At the output of a 12 V power supply, 38 A flows back through a circuit board's copper planes, and we want a piece that stands on the board, shares that current and sheds heat. It is soldered into four plated holes of 2.2 mm in one straight row, 8.5 and 12.5 mm to either side of the row's middle, in a board 1.6 mm thick; current enters at one pair and leaves at the other. Cooling air flows along the row, the lid leaves 27 mm of height above the board, and a grille stands 17 mm from the row's middle. The number needed is 200,000 a year.

Resistance decides this one, so it is copper, 1 mm thick, blanked in a progressive die and tinned for soldering. Standing on edge it takes only 1 mm of board width, and both faces lie along the air stream.

It is 30 mm long and 14 mm high, which stops 2 mm short of the grille. Over the 21 mm between the pairs its resistance is 0.0172 x 0.021 / 14 = 26 micro-ohms. Even with the whole 38 A it would lose only 0.04 W, so it stays cool and draws heat out of the planes.

The four legs are 1.6 mm wide. Their diagonal is 1.89 mm, which enters a 2.2 mm hole with room for solder. Two legs at each end share the current, at most 38 / 3.2 = 12 A/mm² over a very short length. They reach 1.2 mm below the board for a sound joint. The bar's corners are rounded by 1 mm.

The part in CadQuery (millimetres):

```python
"""Return bar. Shares the 38 A return with the board's planes, and gives their heat to the air."""

import cadquery as cq

BOARD_T = 1.6
BAR_T, BAR_L, BAR_H, BAR_LEG = 1.0, 30, 14, 1.6
LEAD_OUT = 1.2

legs = [(0, y + dy) for y in (-10.5, 10.5) for dy in (-2, 2)]
bar = (
    cq.Workplane("XY")
    .box(BAR_T, BAR_L, BAR_H, centered=(True, True, False))
    .edges("|X")
    .fillet(1)
    .union(
        cq.Workplane("XY")
        .pushPoints(legs)
        .rect(BAR_T, BAR_LEG)
        .extrude(-(BOARD_T + LEAD_OUT))
    )
)

result = bar
```
